Please design the piston of an oil distributor in a vacuum pump. Oil from below lifts it off a feed hole; further up it lets surplus oil spill. When the pump stops, a spring returns it.

All heights are from the cylinder's floor. The aluminium cylinder has a bore of 28 mm and is 10 mm high. A post of 8 mm stands in its middle, 21 mm high, with a washer of 15 mm screwed on top. Two spill holes of 4 mm in the cylinder's side have their lower edges at 3.5 mm.

A rubber ring, 25 × 9.5 × 2 mm, is vulcanised to the piston's underside and rests on the floor. The spring sits under the washer: 14 mm outside, 11.4 mm inside, 19.5 mm free, 3.44 N/mm.

Spilling must begin after 1.5 mm of lift, at 0.36 bar. Lift ends at 4 mm. The oil is mineral, at about 65 °C. Quantity: 3,000 a year.

Oil acts on the ring between bore and post, 565 mm². At 0.036 MPa that is 20 N, or 6 mm of spring travel. After 1.5 mm of lift the spring must therefore be 13.5 mm long, and 15 mm at rest. That puts its seat 6 mm above the floor, and with 2 mm of rubber below, the disc is 4 mm thick.

The disc is 27.88 mm across, 0.06 mm clear of the bore all round. Its lower edge has no chamfer, because that edge opens the spill holes. At full lift its top is level with the cylinder's rim, so it never leaves the bore.

A sleeve of 10.4 mm brings the total height to 15 mm. It meets the washer after 4 mm, centres the spring with 0.5 mm to spare a side, and guides the piston on the post. With 0.2 mm of play, 15 mm of length lets it tilt far less than the disc alone would.

It is turned from free-cutting steel bar, which also bears the heat of vulcanising.

The model, in OpenSCAD:

```openscad
// Distributor cap. z = 0 is the underside of its disc, at rest 2 mm above the cylinder's floor.
// DISTRIBUTOR_FLOOR and DISTRIBUTOR_H are heights above the cylinder's underside.

$fn = 96;

DISTRIBUTOR_BORE = 28;
DISTRIBUTOR_FLOOR = 5;
DISTRIBUTOR_H = 26;
DISTRIBUTOR_LIFT = 4;
RUBBER_T = 2;
CAP_T = 4;
POST_D = 8;
CAP_R = DISTRIBUTOR_BORE / 2 - 0.06;
CAP_SLEEVE = DISTRIBUTOR_H - DISTRIBUTOR_FLOOR - RUBBER_T - DISTRIBUTOR_LIFT;
CAP = [[CAP_R, 0], [CAP_R, CAP_T], [5.2, CAP_T], [5.2, CAP_SLEEVE]];
profile = concat([[POST_D / 2 + 0.1, 0]], CAP, [[POST_D / 2 + 0.1, CAP_SLEEVE]]);

rotate_extrude()
    polygon(profile);
```
